When power fails, a lever turns a short square shaft on the side of a door operator, and a forked plate on that shaft pushes the hand drive into gear. This part carries the shaft.

- Shaft: 9.5 mm square with 0.3 mm corner radii, horizontal, its axis 24.5 mm from the operator's side plate. It turns by about 10°, only in emergencies.
- The forked plate is screwed to the shaft's side nearest the side plate. It is 75 mm wide, and this part must also keep it, and so the shaft, from sliding endways.
- Its two M4 screws, 25 mm either side of the middle, are driven from behind, through the side plate.
- Fixing to the side plate: two M5 bolts, 12 mm either side of the middle, level with the shaft's axis.
- A hand wheel turns 46 mm from the side plate.
- Load: 100 N down on the lever, which sits on the shaft 73 mm to one side of the middle.
- 3,000 a year; indoors.

A U of 3 mm DC01 steel gives two bearings from one piece. Its back lies on the side plate, and its legs reach out 38 mm, 8 mm short of the hand wheel.

The legs are 76 mm apart inside, so the 75 mm forked plate fits between them with 0.5 mm at each side. That locates the shaft without collars.

The square shaft turns directly in round eyes. Over its corners it measures 13.2 mm, and the eyes are 13.5. Running on four corners would be poor for steady rotation, but it is enough for 10° now and then, and it saves turning journals and fitting bushes.

The blank is laser cut and bent, and both eyes are then reamed in line so that the shaft can't bind. The back has 5.5 mm bolt holes and, 25 mm from the middle, 8.5 mm holes for the screwdriver. Tumbling and zinc plating finish it.

The model, in CadQuery:

```python
"""Release bracket.

The origin lies on the shaft's axis, midway between the legs. x points away from the side plate,
whose face is at x = back, y runs along the shaft, and z is up. SIDE_X and RELEASE[0] are the distances
of that face and of the shaft's axis from the operator's middle.
"""

import cadquery as cq

HEAVY = 3
CLEAR = {3: 3.4, 4: 4.5, 5: 5.5, 16: 17}  # clearance holes by thread size; only M5 is used here
SIDE_X = 70.5
RELEASE = (95, 309)
BRACKET_W = 82
BRACKET_LEG = 38
BRACKET_H = 25
BRACKET_EYE = 13.5
BRACKET_SCREW = 12
YOKE_SCREW = 25
ACCESS_D = 8.5

back = SIDE_X - RELEASE[0]
inside = (
    cq.Workplane("XY", origin=(back + HEAVY, 0, 0))
    .box(BRACKET_LEG, BRACKET_W - 2 * HEAVY, BRACKET_H, centered=(False, True, True))
    .edges("|Z and <X")
    .fillet(HEAVY)
)
bracket = (
    cq.Workplane("XY", origin=(back, 0, 0))
    .box(BRACKET_LEG, BRACKET_W, BRACKET_H, centered=(False, True, True))
    .edges("|Z and <X")
    .fillet(2 * HEAVY)
    .cut(inside)
    .edges("|Y and >X")
    .fillet(1.5)
)
bracket = bracket.cut(cq.Workplane("XZ").circle(BRACKET_EYE / 2).extrude(BRACKET_W, both=True))
for y, d in ((BRACKET_SCREW, CLEAR[5]), (YOKE_SCREW, ACCESS_D)):  # bolt holes, and holes for the screwdriver
    bracket = bracket.cut(
        cq.Workplane("YZ", origin=(back, 0, 0))
        .pushPoints([(-y, 0), (y, 0)])
        .circle(d / 2)
        .extrude(HEAVY)
    )

result = bracket
```
